The foam chest cushion of a patient lift wears a sewn cover with a front and a back panel. This piece covers the wall between them. Heights are from the mounting plate; x is across, y down the cushion.

1. The covered outline has corners (x, y, radius) at 141, 234, 28; 154, 74, 30; 117, 34, 40; and 107, −26, 24, and the same mirrored. The third is hollow.
2. The wall is straight from 19 to 84 mm high. Below and above it the cushion rounds off.
3. Both panels are 1 mm vinyl cloth and lap 6 mm over this piece from outside.
4. The user's chest and arms lie against the upper part of the cushion.
5. It is wiped with disinfectant every day.
6. 400 a year.

Only the straight part of the wall can be covered without stretching cloth, so I stop there: a strip 65 mm high, from 19 to 84 mm. It is cut flat with a steel-rule die and follows every corner, the hollow ones too, by plain bending. The doubly curved edges are left to the panels.

The cloth is 1 mm vinyl like its neighbours, so it wipes clean and sews with the same needle and thread. The panels lap 6 mm over both edges. The strip therefore runs 1.5 mm inside the finished outline, measured to its middle, and 53 mm of it stays in sight.

One strip goes all the way round and needs a single joint. Its ends lap by 12 mm at the middle of the cushion's foot, away from the chest and arms. There one end dips beneath the other.

The model, in CadQuery:

```python
"""Chest cover boxing."""

import math
import cadquery as cq


def polar(start, length, angle):
    """The point that lies length from start, angle degrees above the first axis."""
    return (start[0] + length * math.cos(math.radians(angle)), start[1] + length * math.sin(math.radians(angle)))


def heading(start, end):
    return math.degrees(math.atan2(end[1] - start[1], end[0] - start[0]))


def turning(before, here, after):
    """Degrees turned at a corner, positive to the left."""
    return (heading(here, after) - heading(before, here) + 180) % 360 - 180


COVER_T = 1
SEAM = 6
CUSHION_Z, CUSHION_ROUND = (12, 102), (7, 18)  # its underside and its face, from the plate
CUSHION_EDGE = [(107, -26, 24), (117, 34, 40), (154, 74, 30), (141, 234, 28)]


def inset(before, here, after, depth):
    """A corner (x, y, radius) moved to the right of its path by depth."""
    turn = turning(before, here, after)
    place = polar(here, depth / math.cos(math.radians(turn) / 2), heading(before, here) + turn / 2 - 90)
    return (*place, here[2] + depth * math.copysign(1, turn))


def side(path, depth):
    """An open path moved to its right by depth, its ends kept square."""
    first = (*polar(path[0], depth, heading(path[0], path[1]) - 90), 0)
    last = (*polar(path[-1], depth, heading(path[-2], path[-1]) - 90), 0)
    return [first, *[inset(*three, depth) for three in zip(path, path[1:], path[2:])], last]


def band(path, width, z):
    """A closed outline of even width along a centre line, at height z."""
    outline = side(path, width / 2) + side(path, -width / 2)[::-1]
    strip = cq.Workplane("XY", origin=(0, 0, z)).moveTo(*outline[0][:2])
    for before, here, after in zip(outline, outline[1:], outline[2:] + outline[:1]):
        radius = here[2]
        if not radius:
            strip = strip.lineTo(*here[:2])
            continue
        turn, course = turning(before, here, after), heading(before, here)
        half = math.radians(abs(turn)) / 2
        reach = radius * math.tan(half)
        middle = polar(here, radius / math.cos(half) - radius, course + turn / 2 + math.copysign(90, turn))
        strip = strip.lineTo(*polar(here, -reach, course))
        strip = strip.threePointArc(middle, polar(here, reach, heading(here, after)))
    return strip.close()


BOXING_Z = (CUSHION_Z[0] + CUSHION_ROUND[0], CUSHION_Z[1] - CUSHION_ROUND[1])


def boxing_path():
    """The boxing's centre line as corners with radii, round the cushion from the middle of its foot, where its ends lap."""
    depth, foot = 1.5 * COVER_T, CUSHION_EDGE[-1][1]
    edge = [*reversed(CUSHION_EDGE), *[(-x, y, r) for x, y, r in CUSHION_EDGE]]
    corners = [inset(*three, depth) for three in zip(edge[-1:] + edge, edge, edge[1:] + edge[:1])]
    return [(-SEAM, foot - depth, 0), *corners, (SEAM, foot - depth - 1.2 * COVER_T, 0)]


result = band(boxing_path(), COVER_T, BOXING_Z[0]).extrude(BOXING_Z[1] - BOXING_Z[0])
```
